We need a mount that holds a small gearmotor in line with a worm, inside a robot's forearm.

Take the worm's axis as datum. The gear housing ends in a flat wall with an 18 mm bore on that axis. A cutter relief 7.5 mm deep crosses the wall from 2 to 17 mm below the axis, and leaves just over half of the bore's mouth to hold a spigot. The worm's bored end stands 3 mm inside the wall and must receive at least 8 mm of the motor's shaft.

Motor: 32 mm diameter, 270 g, centring boss 16 mm across and 2 mm high, four M3 threads on a 26 mm circle, shaft 6 mm and 20 mm long. Its reaction torque is up to 1.7 N m.

The forearm's floor lies 21.5 mm to one side of the axis. It has two 4.5 mm holes, 27 and 39 mm above the axis and 4 mm from the wall. A bearing lid lies 18 mm to the other side. There is room for 17 mm below the axis and 50 mm above. It is dry and greasy inside. Forty a year.

Shaft length sets the thickness. At 8 mm, the shaft enters the worm by 20 - 8 - 3 = 9 mm. The same 8 mm takes M4 threads in the plate's edge, 4 mm from each face, so the forearm's floor can hold the plate by its two holes.

The plate is 39 x 61 mm. It touches the floor, stays 0.5 mm clear of the lid, and rises 45 mm above the axis to reach the screws.

A spigot 17.96 mm across and 2 mm high centres it in the housing. On the other face a 16 mm recess, 3 mm deep, centres the motor's boss, and a 12 mm hole clears the shaft. The face with the spigot seats flat on the wall, so the four motor screws are countersunk there.

It is milled from both faces in 6061, which is light and ample for 1.7 N m, and left bare because it is enclosed.

CAD program (FreeCAD, mm):

```python
"""Wrist motor plate."""

import FreeCAD as App
import Part
from FreeCAD import Vector
from math import cos, radians, sin


def polar(r, angle, centre=(0, 0)):
    return centre[0] + r * cos(radians(angle)), centre[1] + r * sin(radians(angle))


def bolt_circle(d, count, start=0, centre=(0, 0)):
    return [polar(d / 2, start + 360 * k / count, centre) for k in range(count)]


def grid(xs, ys):
    return [(x, y) for x in xs for y in ys]


CLEAR = {3: 3.4, 4: 4.5, 5: 5.5, 6: 6.6, 8: 9}  # ISO 273 clearance holes
SINK = {3: 6.8, 4: 9, 5: 11.2, 6: 13.5}  # countersinks for ISO 10642
PLAY = 0.04  # comes off a spigot or shaft that slips in
MOTOR_D = 32
MOTOR_BOSS = 16
MOTOR_PCD = 26
MOTOR_M = 3
MOTOR_SHAFT = 6
MOTOR_PLATE_T = 8
SPIGOT = 18
FORE_FLOOR = 28.5
WHEEL_PLANE = 7
LID_SEAT = -11
MOUNT_SCREWS = (27, 39)  # above the worm's axis
CENTRE = [(0, 0)]
XY = App.Placement()
YZ = App.Placement(Vector(0, 0, 0), App.Rotation(Vector(1, 1, 1), 120))


def frame(x0, y0, x1, y1, z0, z1, r):
    box = Part.makeBox(x1 - x0, y1 - y0, z1 - z0, Vector(x0, y0, z0))
    corners = [e for e in box.Edges
               if abs(e.Vertexes[0].Z - e.Vertexes[1].Z) > 1e-6]
    return box.makeFillet(r, corners)


def holes(d, points, mouth, end, plane=XY, sink=0):
    """Holes from mouth to end along the plane's normal; sink is the diameter of a 90 degree countersink or lead-in."""
    way = Vector(0, 0, 1 if end > mouth else -1)
    tools = []
    for x, y in points:
        p = Vector(x, y, mouth)
        tools.append(Part.makeCylinder(d / 2, abs(end - mouth), p, way))
        if sink:
            tools.append(Part.makeCone(sink / 2, d / 2, (sink - d) / 2, p, way))
    return [tool.transformed(plane.toMatrix()) for tool in tools]


def seat(d, mouth, end):
    return holes(d, CENTRE, mouth, end, sink=d + 1)


def sunk(m, points, mouth, end):
    return holes(CLEAR[m], points, mouth, end, sink=SINK[m])


def motor_plate(plate):
    """The motor stands on z = 8; the spigot enters the gear housing."""
    spigot = Part.makeCylinder((SPIGOT - PLAY) / 2, 2, Vector(0, 0, -2))
    tools = seat(MOTOR_BOSS, MOTOR_PLATE_T, MOTOR_PLATE_T - 3)
    tools += holes(MOTOR_SHAFT + 6, CENTRE, MOTOR_PLATE_T, -2)
    tools += sunk(MOTOR_M, bolt_circle(MOTOR_PCD, 4, 45), 0, MOTOR_PLATE_T)
    return plate.fuse(spigot).cut(tools)


floor, open_side = FORE_FLOOR - WHEEL_PLANE, -(WHEEL_PLANE - LID_SEAT - 0.5)
mount = motor_plate(frame(open_side, -MOTOR_D / 2, floor, MOUNT_SCREWS[1] + 6, 0, MOTOR_PLATE_T, 2))
mount = mount.cut(holes(4, grid(MOUNT_SCREWS, [MOTOR_PLATE_T / 2]), floor, floor - 13, YZ))

result = mount.removeSplitter()
Part.show(result)
```
